Design the left wall of a sheet-steel cover that stands on a machine deck and hides air fittings. Datum: x right from the wall's outer face, y back from the cover's front, z up from the deck.

The cover is 335 long. Its top piece, 1.5 mm steel, comes down at x = 0 as a lip that ends at z 267, and the wall continues that face flush. End plates meet the wall at y 0 and 335. The deck has M4 threads at x -12, y 27.5 and 307.5. A travelling head stops 30 mm from the wall's face, at least 110 above the deck; nothing may narrow that gap, since fingers could be caught there. The cover holds 24 V wiring and the screen's 230 V lead, and needs one M4 earth lug inside. There is no load beyond a knock. Forty a year.

To continue the lip flush, the wall takes the same sheet, 1.5 mm DC01, and is butt-welded under it and ground. Making wall and top in one piece would close the section around the brake's tool, and it could not come off.

The part is one bend: a flat face 267 high and a foot 20 wide. The foot turns outward, where a driver reaches the two M4 screws once the cover is closed. It lies only 1.5 mm high on the deck, far below the passing head, so the 30 mm gap stays whole.

A 4.5 mm hole at y 250, z 70 takes the earth screw; a toothed washer under the lug bites through the paint. The wall is laser-cut, folded and welded, then powder-coated black with the rest of the cover.

The model, in OpenSCAD:

```openscad
// Housing wall. Butt-welded under the shell's lip: in one piece the two would not leave the brake.

$fn = 96;
eps = 0.01;

CLEAR_M4 = 4.5;
FOOT_FLANGE = 20;
FOOT_HOLE = 12;
COVER_LIP = 20;
HOUSING_D = 335;
HOUSING_T = 1.5;
HOUSING_EDGE = [[0, 0], [0, 287], [65, 287], [101, 268], [145, 147], [145, 0]];
HOUSING_FEET = [for (side = [-1, 1]) [-FOOT_HOLE, HOUSING_D / 2 + side * 140, 0]];
HOUSING_EARTH = [0, 250, 70];

t = HOUSING_T;

// Points of an arc about a centre, from one angle to another.
function arc(centre, r, from, to, steps = $fn / 4) =
    [for (i = [0:steps])
        let (a = from + (to - from) * i / steps)
        centre + r * [cos(a), sin(a)]];

// The section of the sheet; inside radius one thickness.
module folded(height, flange, t) {
    bend = [-t, 2 * t];
    polygon(concat(
        [[-flange, 0]],
        arc(bend, 2 * t, -90, 0),
        [[t, height], [0, height]],
        arc(bend, t, 0, -90),
        [[-flange, t]]
    ));
}

module drill(d, depth) {
    translate([0, 0, -eps])
        cylinder(d = d, h = depth + 2 * eps);
}

difference() {
    translate([0, HOUSING_D, 0])
        rotate([90, 0, 0])
            linear_extrude(height = HOUSING_D)
                folded(HOUSING_EDGE[1][1] - COVER_LIP, FOOT_FLANGE, t);

    for (p = HOUSING_FEET)
        translate(p)
            drill(CLEAR_M4, t);

    translate(HOUSING_EARTH)
        rotate([0, 90, 0])
            drill(CLEAR_M4, t);
}
```
